This housing holds a robot arm's shoulder gears and carries the arm's tube. Origin: the joint's axis (z), in the wheel's middle plane; x runs along the arm.

- Wheel 59 × 20 mm. Bearings 25 × 47 × 16 against both its faces.
- At −z, a 30 × 40 × 4 shaft seal. At +z, a 60 mm ring holds the outer bearing, under a 62 mm cap. Three countersunk M4 screws at z = 15 hold the ring; the cap is pressed in.
- Worm along x at y = 36. Needle bearing, 18 mm outside, x −30 to −18. Thrust bearing, 40 × 12 mm, from x = 27, kept by a circlip. A 44 mm motor mount from 45, with a 42 mm motor behind. Four M4 screws at x = 50.5 hold the mount through the arm's tube.
- Arm tube on the worm's axis, 60 mm outside, 54 mm bore, from x = 36.
- Five leads, up to 2.4 mm, from tube to cap.

Joint torque 165 N m, 250 at peak; the turret can twist it sideways as hard. Rain and mud. 60 a year.

Sideways twist is the hard case: the bearings' middles are 36 mm apart, so 250 N m puts 6.9 kN on each seat. I mill the housing from 7075-T6 billet, since the walls are thin and all seats must stay true to each other.

A drum of 34 mm radius leaves 4 mm round the 60 mm gear room. That room is bored from the +z side only, so wheel and shaft go in together and the far side needs just a bearing seat and the seal. The drum flows into a 60 mm barrel, flush with the tube. A spigot of 53.9 mm, 40 mm long, is bonded inside the tube.

The leads run in two 6.4 mm channels beside the worm, which merge into one slot along the motor. The channels leave 1.8 mm to the thrust bearing's seat and only about 0.5 mm at its circlip groove. The recess where the leads turn up to the cap is 6 mm deep, with its floor at z = 20.5, which leaves 1 mm at the inner corner of that seat. At 7 mm deep it would leave 0.05 mm, and the cutter would tear through. 6 mm is still ample for leads of 2.4 mm.

The model, in FreeCAD:

```python
"""Shoulder housing."""

import math
import FreeCAD as App
import Part
from FreeCAD import Vector

LEAD_IN = 0.4


BEARINGS = {"6001": (12, 28, 8), "6005": (25, 47, 12), "6802": (15, 24, 5), "6805": (25, 37, 7), "6807": (35, 47, 7), "6808": (40, 52, 7), "708": (8, 22, 7), "7901": (12, 24, 6),
            "QJ203": (17, 40, 12), "32005": (25, 47, 15), "NCF3005": (25, 47, 16), "HK1212": (12, 18, 12), "HK2012": (20, 26, 12)}


class BIG:
    """The shoulder drive's sizes."""
    centres = 36
    wheel_w = 20
    far, far_x, far_count = "HK1212", -18, 1
    near, near_x, tunnel = "QJ203", 27, 25
    adapter_x, adapter_d, adapter_screw_x = 45, 44, 50.5
    bearing, below, above, room = "NCF3005", 0, 0, 60
    seal = (30, 40, 4)
    cap_d, cap_floor, cap_m = 62, 26.5, 4
    drum_r, socket_x, spigot_l = 34, 36, 40
    way_r, way_d, way_angles, way_end = 25, 6.4, (17, 37), 24


ADAPTER_M = 4
WORM_SHIM_T = 0.5  # chosen when the bearings are in, to take out their play
WORM_CLIP = (42.5, 1.85, 1.75)
WAY_RECESS, WAY_RECESS_AT = (36, 6), (15.5, 17.5)  # where the harness rises over the outer bearing: diameter and height, centre; 1 mm above the corner of the thrust bearing's seat
WAY_SLOT = (24.3, 8.2, (18, 37))  # beside the motor the two channels are one slot: its radius, width and angles
CAP_SCREW_ANGLES = (200, 260, 320)
HOUSING_EDGE_R = 2.5
LOWER_TUBE_D = 60
LOWER_SEAT = 54
CLEARANCE = {3: 3.4, 4: 4.5, 5: 5.5, 6: 6.6, 8: 9, 10: 11}
FLAT_HEAD = 2.24  # ISO 10642, times the thread
PILOT_PLAY = 0.1
SNUG = 0.01
CUP_TIGHT = 0.03  # a needle bearing's seat
X, Y, Z = Vector(1, 0, 0), Vector(0, 1, 0), Vector(0, 0, 1)
XY = App.Placement()
YZ = App.Placement(Vector(0, 0, 0), App.Rotation(Y, Z, X, "ZXY"))


def polar(r, degrees):
    return r * math.cos(math.radians(degrees)), r * math.sin(math.radians(degrees))


def mouths(points, out):
    """Where holes begin or screw heads bear; each place has its z pointing out."""
    return [App.Placement(Vector(*p), App.Rotation(Z, out)) for p in points]


def top(places, z):
    return mouths([(x, y, z) for x, y in places], Z)


def under(places, z):
    return mouths([(x, y, z) for x, y in places], Vector(0, 0, -1))


def radial(r, z, angles=(0, 90, 180, 270)):
    return [App.Placement(Vector(*polar(r, a), z), App.Rotation(Z, Vector(*polar(1, a), 0))) for a in angles]


def within(place, places):
    return [place * p for p in places]


def holes(places, d, depth):
    return [Part.makeCylinder(d / 2, depth, Vector(0, 0, -depth)).transformed(p.toMatrix()) for p in places]


def seat_d(size):
    """The bore that takes a bearing's outer ring; a needle bearing's drawn cup needs a tighter one (R6 in aluminium)."""
    return BEARINGS[size][1] - (CUP_TIGHT if size.startswith("HK") else SNUG)


def seats(places, d, depth):
    """Bores with a lead-in."""
    return [turn((0, 0), (d + 2 * LEAD_IN, 0), (d, -LEAD_IN), (d, -depth), (0, -depth), axis=place) for place in places]


def countersinks(places, m, depth):
    """Clearance holes for ISO 10642 screws."""
    head_r = FLAT_HEAD * m / 2
    heads = [Part.makeCone(0, head_r, head_r, Vector(0, 0, -head_r)).transformed(p.toMatrix()) for p in places]
    return holes(places, CLEARANCE[m], depth) + heads


def turn(*corners, axis=XY):
    """Revolves a half section with corners (diameter, z) about the z of axis."""
    points = [Vector(d / 2, 0, z) for d, z in corners]
    section = Part.Face(Part.makePolygon(points + points[:1]))
    return section.revolve(Vector(0, 0, 0), Z, 360).transformed(axis.toMatrix())


def tangents(circles):
    """The direction of the outward normal on each run from one circle (x, y, r) to the next, counter-clockwise."""
    return [math.atan2(b[1] - a[1], b[0] - a[0]) - math.acos((a[2] - b[2]) / math.dist(a[:2], b[:2])) for a, b in zip(circles, circles[1:] + circles[:1])]


def wrap(*circles):
    """The face that a string round these circles (x, y, r) encloses."""
    normals = tangents(circles)
    on = lambda c, a: Vector(c[0] + c[2] * math.cos(a), c[1] + c[2] * math.sin(a), 0)
    edges = []
    for k, (c, leave) in enumerate(zip(circles, normals)):
        arrive = normals[k - 1]
        if c[2]:
            edges.append(Part.Arc(on(c, arrive), on(c, arrive + (leave - arrive) % math.tau / 2), on(c, leave)).toShape())
        edges.append(Part.LineSegment(on(c, leave), on(circles[(k + 1) % len(circles)], leave)).toShape())
    return Part.Face(Part.Wire(edges))


def prism(shape, z0, z1, on=XY):
    return shape.translated(Vector(0, 0, z0)).extrude(Vector(0, 0, z1 - z0)).transformed(on.toMatrix())


def worm_axis(drive):
    """The worm's place in its drive: z toward the motor, x toward the wheel."""
    return App.Placement(Vector(0, drive.centres, 0), App.Rotation(Vector(0, -1, 0), Vector(0, 0, -1), X, "ZXY"))


def far_end(drive):
    return drive.far_x - drive.far_count * BEARINGS[drive.far][2]


def near_end(drive):
    return drive.near_x + BEARINGS[drive.near][2]


def bearing_bottom(drive):
    return -drive.wheel_w / 2 - drive.below - BEARINGS[drive.bearing][2]


def bearing_top(drive):
    return drive.wheel_w / 2 + drive.above + BEARINGS[drive.bearing][2]


def way_point(drive, angle, r=None):
    """Where the harness channel lies beside the worm, so many degrees from z toward the wheel: y and z."""
    up, toward = polar(r or drive.way_r, angle)
    return drive.centres - toward, up


def cap_screws(drive, r):
    return radial(r, bearing_top(drive) - BEARINGS[drive.bearing][2] + 5, CAP_SCREW_ANGLES)


def worm_clip_x():
    """Where the groove of the large worm's circlip begins."""
    return near_end(BIG) + WORM_SHIM_T + WORM_CLIP[2] - WORM_CLIP[1]


def drive_room(drive, back, front, mouth):
    """The wheel's room from z = back to front, the worm's tunnel out to x = mouth, and all their seats."""
    far_d, near_d, seat = (seat_d(size) for size in (drive.far, drive.near, drive.bearing))
    far_outside, seal, inner = BEARINGS[drive.far][1], drive.seal[1], -drive.wheel_w / 2 - drive.below
    room = seats(top([(0, 0)], front), drive.room, front - inner)
    room += seats(top([(0, 0)], inner), seat, inner - bearing_bottom(drive))
    room += seats(under([(0, 0)], back), seal, bearing_bottom(drive) - back)
    floor, clip = far_end(drive), worm_clip_x()
    # a four-point bearing between a shoulder and a circlip takes the thrust both ways
    near = [(drive.tunnel, drive.near_x - 1.5), (32, drive.near_x - 1.5), (32, drive.near_x), (near_d, drive.near_x), (near_d, clip), (WORM_CLIP[0], clip), (WORM_CLIP[0], clip + WORM_CLIP[1]),
            (near_d, clip + WORM_CLIP[1]), (near_d, drive.adapter_x), (drive.adapter_d, drive.adapter_x)]
    room.append(turn((0, floor - 0.5), (far_outside - 5, floor - 0.5), (far_outside - 5, floor), (far_d, floor), (far_d, drive.far_x), (drive.tunnel, drive.far_x), *near,
                     (drive.adapter_d, mouth - LEAD_IN), (drive.adapter_d + 2 * LEAD_IN, mouth), (0, mouth), axis=worm_axis(drive)))
    return room


def round_worm(drive, r, x, angles=(0, 90, 180, 270)):
    """Places round the worm's axis; 0 faces the wheel."""
    return within(worm_axis(drive), radial(r, x, angles))


drive = BIG
barrel_d = LOWER_TUBE_D
seat = LOWER_SEAT
nose_r = 26

a, r, cheek, end, spigot = drive.centres, barrel_d / 2, drive.drum_r + 2, drive.socket_x + drive.spigot_l, seat - PILOT_PLAY
profile = wrap((0, 0, drive.drum_r), (cheek, a - r - 3, 0), (cheek, a + r + 1, 0), (nose_r - drive.drum_r, a + r + 1 - nose_r, nose_r))
housing = prism(profile, -r - 1, r + 1)
housing = housing.common(prism(wrap((a, 0, r), (-cheek, r, 0), (-cheek, -r, 0)), -cheek, cheek + 1, YZ))

on_flank = lambda p: abs(math.hypot(max(p.y - a, 0), p.z) - r) < 0.01
flank_edges = []
for e in housing.Edges:
    middle = e.valueAt((e.FirstParameter + e.LastParameter) / 2)
    along_x = e.BoundBox.YLength < 0.01 and e.BoundBox.ZLength < 0.01
    if on_flank(middle) and middle.x < cheek - 0.1 and not along_x:
        flank_edges.append(e)
housing = housing.makeFillet(HOUSING_EDGE_R, flank_edges)

housing = housing.fuse(turn((0, cheek), (spigot, drive.socket_x), (spigot, end - 1), (spigot - 2, end), (0, end), axis=worm_axis(drive))).removeSplitter()

cuts = drive_room(drive, -r, r, end)
cuts += seats(top([(0, 0)], r), drive.cap_d, r - drive.cap_floor)
cuts += holes(mouths([(end, *way_point(drive, angle)) for angle in drive.way_angles], X), drive.way_d, end - drive.way_end)  # the harness channels
cuts += countersinks(cap_screws(drive, drive.drum_r), drive.cap_m, drive.drum_r - drive.room / 2 + 1)
cuts += holes(top([WAY_RECESS_AT], drive.cap_floor), *WAY_RECESS)
cuts.append(prism(wrap(*[(*way_point(drive, angle, WAY_SLOT[0]), WAY_SLOT[1] / 2) for angle in WAY_SLOT[2]]), drive.adapter_x, end, YZ))
cuts += holes(round_worm(drive, spigot / 2, drive.adapter_screw_x), CLEARANCE[ADAPTER_M], 12)
for tool in cuts:
    housing = housing.cut(tool)

result = housing.removeSplitter()
Part.show(result)
```
